Arms stick out from a container carrier's central frame and hold up the container's edges. We need the upper plate of such an arm.

Datum: the outer edge of the frame's top flange, at the middle of the arm.

1. The flange is 20 thick. Its top is the level that the container stands on, and your plate continues it.
2. The container's side rail presses down with up to 80 kN, 689 out.
3. Below your plate is a U-shaped channel, open upward, with its outer walls 393 each side of the middle. The arm is 190 deep in all. A 20 hole in the channel's floor, 835 out, drains it.
4. A hollow guide, 810 long, is welded on top from 720 to 895 out. A back plate closes arm and guide at 895. The guide is shut on every other side while it is welded. A container that lands off centre pushes it outward with up to 80 kN, at most 300 above your plate.
5. Outdoors; 480 a year.

The plate is the arm's tension side. At the flange the moment is 80 x 0.689 = 55 kNm. Over about 176 between the middles of the top and bottom plates, that pulls with 313 kN. A push on the guide's top acts 486 above the middle of the bottom plate and adds 80 x 486 / 176 = 221 kN: 534 kN if both come at once.

It is laser-cut from 20 mm S355, the flange's own thickness, so the joint is a plain butt seam and the container finds no step. The plate is 810 wide, like the guide, and overhangs the channel's walls by 12 for their welds. It reaches 895 out, to the back plate.

At the root it flares by 120 on each side, to 1,050. That spreads the pull to 534,000 / (1,050 x 20) = 25 MPa in the seam, and moves the seam's ends away from the arm's straight edges.

One 30 hole, 815 out, opens into the guide so that hot air can leave, through the channel and its drain hole, while it is welded.

The model, in OpenSCAD:

```openscad
// Arm top.
//
// x runs from the arm's middle, y outward from the vehicle's middle line, z up from the ground:
// the flange's outer edge is at y = 530 and its top at z = 1640.

$fn = 96;

DECK_Z = 1640;
GIRDER_Y = 430;
FLANGE_W = 200;
FLANGE_T = 20;
SPINE_Y = GIRDER_Y + FLANGE_W / 2;
WEB_TOP = DECK_Z - FLANGE_T;
ARM_L = 810;
ARM_END = 1425;
ARM_GUSSET = 120;
eps = 0.01;

// A whole outline from its half at positive x.
function mirrored(half) = [
    each half,
    for (i = [len(half) - 1 : -1 : 0]) if (half[i][0] != 0) [-half[i][0], half[i][1]]
];

module arm_top() {
    difference() {
        translate([0, 0, WEB_TOP])
            linear_extrude(FLANGE_T)
                polygon(mirrored([
                    [ARM_L / 2 + ARM_GUSSET, SPINE_Y],
                    [ARM_L / 2, SPINE_Y + ARM_GUSSET],
                    [ARM_L / 2, ARM_END]
                ]));
        translate([0, ARM_END - 80, WEB_TOP - eps])
            cylinder(d = 30, h = FLANGE_T + 2 * eps);  // vents the guide
    }
}

arm_top();
```
